In a teaching robot's upper arm, the shoulder servo's case swings with the link. Your part joins that case to the elbow bracket.

Take the shoulder axis (y) as datum, with z along the upper arm. The case is 40 mm wide in y and 20 mm in x, and ends at z = 30. It has M2 threads in its -y side at x = ±7.5, z = 27.3. In its +y side they are at x = 0, z = 27 and at x = ±7, z = 20. Discs of 19.5 mm turn about the axis at both sides of the case, between cheeks whose inner faces are at y = ±26.

The elbow bracket lies on the plane z = 35.5. Its four M2 screws, on a 14 mm circle about z, two in line with x and two with y, come from above and reach down to z = 31.

The moment at that plane is 0.15 N m at work. If the arm is blocked at the elbow axis, z = 58, the stalled shoulder servo makes it 0.65 N m. We build 2,000 a year.

A cap over the end of the case reaches all five threads and offers a flat top: a U of 1.5 mm 5052 aluminium, laser cut and folded.

It is 40.4 mm wide inside. The 0.4 mm lets it slide over the case, and the screws then spring the legs in. With 1.6 mm screw heads it measures 46.6 mm, inside the 52 mm between the cheeks.

The legs are 23 mm long and end 12.5 mm from the axis, 2.75 mm clear of the discs.

Between web and case there are only 4 mm, where a loose nut is hard to hold. So the web itself is tapped M2 in four places, and the screws end 1 mm short of the case. Across the 14 mm circle, 0.65 N m pulls a screw with about 46 N, which is little for 3.75 turns of thread.

The part in FreeCAD (millimetres):

```python
"""Servo mount, drawn upside down: the web's outer face is z = 0 (z = 35.5 on the arm), and the legs point up, toward the shoulder axis."""

import FreeCAD as App
import Part
from FreeCAD import Vector

M2 = 2
M2_CLEAR = 2.2
SHOULDER_W = 40
HORN_PCD = 14
HORN_HOLES = [(HORN_PCD / 2, 0), (0, HORN_PCD / 2), (-HORN_PCD / 2, 0), (0, -HORN_PCD / 2)]
SHEET = 1.5
BEND_R = 1.5  # one thickness inside
BEND_OUT = BEND_R + SHEET
CENTRE_HOLE = 8
LINK_W = 20
MOUNT_PLAY = 0.4  # the mount slides over the case, and its screws spring the legs in
MOUNT_W, MOUNT_LEG, MOUNT_R = SHOULDER_W + MOUNT_PLAY + 2 * SHEET, 23, 4
MOUNT_NEAR_HOLES = [(-7.5, 8.2), (7.5, 8.2)]
MOUNT_FAR_HOLES = [(0, 8.5), (-7, 15.5), (7, 15.5)]
MOUNT_WINDOW = [(0, 10.2), (6, 15), (-6, 15)]


def rounds(d, z, at=((0, 0),)):
    """Upright cylinders between two heights."""
    return [Part.makeCylinder(d / 2, abs(z[1] - z[0]), Vector(x, y, min(z))) for x, y in at]


def outline(corners, radius, height):
    """An upright prism on a polygon with rounded corners."""
    points = [Vector(x, y, 0) for x, y in corners]
    prism = Part.Face(Part.makePolygon(points + points[:1])).extrude(Vector(0, 0, height))
    upright = [e for e in prism.Edges if e.BoundBox.ZLength > height / 2]
    return prism.makeFillet(radius, upright)


def block(length, width, bottom, top, radius):
    """A box centred on the z axis, with its lower edges along x rounded."""
    box = Part.makeBox(length, width, top - bottom, Vector(-length / 2, -width / 2, bottom))
    lower = [e for e in box.Edges if e.BoundBox.ZMax < bottom + 0.01 and e.BoundBox.YLength < 0.01]
    return box.makeFillet(radius, lower)


def channel(width, height):
    """The U-shaped body of a bracket, between the outer faces of its legs."""
    outer = block(LINK_W, width, 0, height, BEND_OUT)
    inner = block(LINK_W + 2, width - 2 * SHEET, SHEET, height + 1, BEND_R)
    return outer.cut(inner)


mount = channel(MOUNT_W, MOUNT_LEG)
leg_corners = [e for e in mount.Edges if e.BoundBox.ZMin > MOUNT_LEG - 0.01 and e.BoundBox.XLength < 0.01]
mount = mount.makeFillet(MOUNT_R, leg_corners)

cuts = [
    Part.makeCylinder(M2_CLEAR / 2, 2 * MOUNT_W, Vector(x, -MOUNT_W, z), Vector(0, 1, 0))
    for x, z in MOUNT_NEAR_HOLES + MOUNT_FAR_HOLES
]
window = outline(MOUNT_WINDOW, 0.5, SHEET)
for turn in (0, 180):
    cuts.append(window.rotated(Vector(0, 0, 0), Vector(0, 0, 1), turn))
cuts += rounds(CENTRE_HOLE, (0, SHEET))
cuts += rounds(M2, (0, SHEET), HORN_HOLES)

result = mount.cut(cuts)
Part.show(result)
```
